- Takes the clamp screw at the end of a half band, which closes round a slit plastic bush to hold a sliding tube.
- All radii are from the tube's axis.
- Half band: 4 mm thick plate, radius 16 to 25, ending 1 mm short of the split plane.
- The bush stands out to radius 20 above and below the band; keep clear of it.
- Clamp screw: M5, square to the split plane, at radius 34.45 and at mid-thickness of the band. Its partner across the 2 mm gap is pulled by the same screw.
- A wing nut set by hand to 0.5 N m gives about 500 N.
- Used in sea water, opened often; 48 a year.

A 4 mm band is too thin to drill edgewise for an M5 screw. I set a small plate across its end instead: 316, 5 mm thick, laser cut and welded on, 19 mm long and 14 mm high.

A notch 3.6 mm deep and 4.5 mm wide straddles the band, which locates the ear in height and gives weld on both faces. With that depth the ear starts at radius 21.45, so it clears the bush by 1.45 mm.

The screw sits 13 mm from the ear's inner end, 9.45 mm beyond the band. The wing nut's pull therefore bends the ear with 500 × 9.45 = 4,700 N mm. At the band's edge the notch leaves 14 − 4.5 = 9.5 mm of the height. On a section of 9.5 × 5² / 6 = 39.6 mm³ that is 119 MPa, and 316 yields at about 200, which leaves room for a stronger hand. The outer corners are rounded to 6 mm, because fingers work beside them.

The part in build123d (millimetres):

```python
"""Stem ear, lying flat: x runs outward from its inner end, which is 21.45 mm from the tube's axis; y = 0 is the band's mid-thickness, and z = 0 the face at the gap."""

from build123d import *

PLATE = 4  # the band
THICK_PLATE = 5  # the ear
SHEET_PLAY = 0.3  # a groove round a plate, which may come so much thicker
SLOT_PLAY = SHEET_PLAY + 0.2  # a cut slot, across the plate that stands in it
CLEAR = {2.5: 2.9, 3: 3.4, 4: 4.5, 5: 5.5, 6: 6.6}  # clearance holes, ISO 273
EAR_H = 14
EAR_NOTCH = 3.6
STEM_EAR_L, STEM_EAR_BOLT = 19, 13


def outline(*corners):
    """A polygon through (x, y) or (x, y, corner radius)."""
    with BuildSketch() as flat:
        with BuildLine():
            Polyline(*[c[:2] for c in corners], close=True)
        make_face()
        for x, y, radius in (c for c in corners if len(c) > 2):
            fillet(flat.vertices().sort_by_distance((x, y, 0))[0], radius)
    return flat.sketch if flat.face().normal_at().Z > 0 else Sketch([-flat.face()])


long = STEM_EAR_L
bolt = STEM_EAR_BOLT
plate = PLATE

with BuildPart() as ear:
    with BuildSketch():
        add(outline((0, -EAR_H / 2, 3), (long, -EAR_H / 2, 6), (long, EAR_H / 2, 6), (0, EAR_H / 2, 3)))
        Rectangle(2 * EAR_NOTCH, plate + SLOT_PLAY, mode=Mode.SUBTRACT)
        with Locations((bolt, 0)):
            Circle(CLEAR[5] / 2, mode=Mode.SUBTRACT)
    extrude(amount=THICK_PLATE)

result = ear.part
```
